- Job: window over a red and a green LED at the tail of a quadcopter, read by the pilot from behind.
- Datum: the bezel's outer face, on the light's axis; depths run inward.
- The bezel is split along the axis, half in the upper body shell and half in the lower. Its bore is 11.2 mm.
- Behind the bore a groove, 13.4 mm across, runs from 1.6 to 4.0 mm deep. It also houses the LED board, a disc 13 mm across and 1.0 mm thick, at its back. The LEDs stand on the board's front, near the middle.
- The lower shell has a flat key in the groove, 5.8 mm below the axis.
- Outdoors, -10 to 50 °C, with knocks from landings and carrying.
- 20,000 a year.

The split bezel can trap the lens as it closes, so it needs no screw or glue to the shells. A flange 13 mm across and 1.2 mm thick sits in the groove. With the 1.0 mm board behind it, that fills 2.2 of the 2.4 mm, so neither piece can rattle far.

I mould it in translucent polycarbonate, which takes knocks. The window is 11 mm across and domed, 1.5 mm proud of the bezel, so it can also be seen from the side. It is hollow behind, with walls of about 1.2 to 1.3 mm: this makes room for the LEDs and avoids a thick lump that would sink.

The flange has two flats, each 5.7 mm from the axis. The lower one meets the shell's key and stops the lens turning. The upper one takes the gate, where the groove hides its mark.

CAD program (CadQuery, mm):

```python
"""Status lens. Origin in the bezel's face; z runs into the craft."""

import math
import cadquery as cq

LENS_D = 11
EYE_GROOVE = (1.6, 4)  # behind the bezel's face: takes the lens flange and the light board
LENS_FLAT = 5.7  # the lower flat keys the lens in the shell, the upper one takes the gate
SMALL_T = 1

r, (front, back) = LENS_D / 2, EYE_GROOVE
rim = back - SMALL_T - 0.1

points = [
    (0, -1.5),
    (2.8, -1.5),
    (r - 0.05, -0.4),
    (r, front + 0.1),
    (6.5, front + 0.1),
    (6.55, rim),
    (4.4, rim),
    (4.3, 0.6),
    (2.5, -0.2),
    (0, -0.2),
]
profile = (
    cq.Sketch()
    .polygon([*points, points[0]])
    .vertices(cq.selectors.NearestToPointSelector((2.8, -1.5, 0)))
    .fillet(9)
    .reset()
    .vertices(cq.selectors.NearestToPointSelector((2.5, -0.2, 0)))
    .fillet(6)
    .reset()
)
lens = cq.Workplane("XZ").placeSketch(profile).revolve(360, (0, 0), (0, 1))

lean = (rim - front) * math.tan(math.radians(2))
flat = (
    cq.Workplane("XZ")
    .polyline([(LENS_FLAT, rim), (8, rim), (8, front), (LENS_FLAT - lean, front)])
    .close()
    .extrude(4, both=True)
)
lens = lens.cut(flat).cut(flat.mirror("YZ"))

result = lens
```
